- A 0.25 kW motor stands on a steel shelf and is slid sideways to tension its belt, then bolted down. This part takes the bolts on top of one motor foot.
- Foot: 8 mm thick, 101 mm long, with two 7 mm holes 80 mm apart. From the line of the holes there is 9 mm to the motor's body on one side and 9.8 mm to the foot's edge on the other.
- Bolts: M6, coming up from below and standing 10.4 mm above the foot. No spanner reaches the top.
- On the front foot, two M6 tension screws push level against this part, 20 mm either side of its middle and 6 mm above the foot. Allow 300 N in all.
- Dry, inside a cabinet.
- Two in each machine, 4,000 a year.

Since nobody can hold a nut up there, both threads go in one bar: each bolt stops the bar from turning while the other is tightened. The bar is 96 x 12 mm, with M6 threads 80 mm apart. At 12 mm wide it leaves 3 mm to the motor's body and stays on the foot.

I make it 8 mm thick for two reasons. The bolts then have 8 mm of thread and still come through by 2.4 mm. The front edge is also tall enough for the tension screws to meet it 6 mm above the foot, so they push on steel and not on the motor's casting.

Mild steel S235 is ample for 300 N. The strip is laser cut with 2 mm corners, tapped and zinc plated. Front and rear feet take the same piece.

The model, in FreeCAD:

```python
"""Nut strip. Lies on a foot of the motor and takes two of its bolts; the tension screws push on the front one."""

import FreeCAD as App
import Part
from FreeCAD import Vector

HEAVY = 8
MOTOR_HOLES = [(x, y) for x in (-40, -120) for y in (-50, 50)]
NUT_STRIP = (96, 12)

length, width = NUT_STRIP
strip = Part.makeBox(length, width, HEAVY, Vector(-length / 2, -width / 2, 0))
upright = [e for e in strip.Edges if e.BoundBox.ZLength > HEAVY / 2]
strip = strip.makeFillet(2, upright)

for side in (-1, 1):
    x = side * (MOTOR_HOLES[0][0] - MOTOR_HOLES[2][0]) / 2
    strip = strip.cut(Part.makeCylinder(6 / 2, HEAVY + 2, Vector(x, 0, -1)))

result = strip
Part.show(result)
```
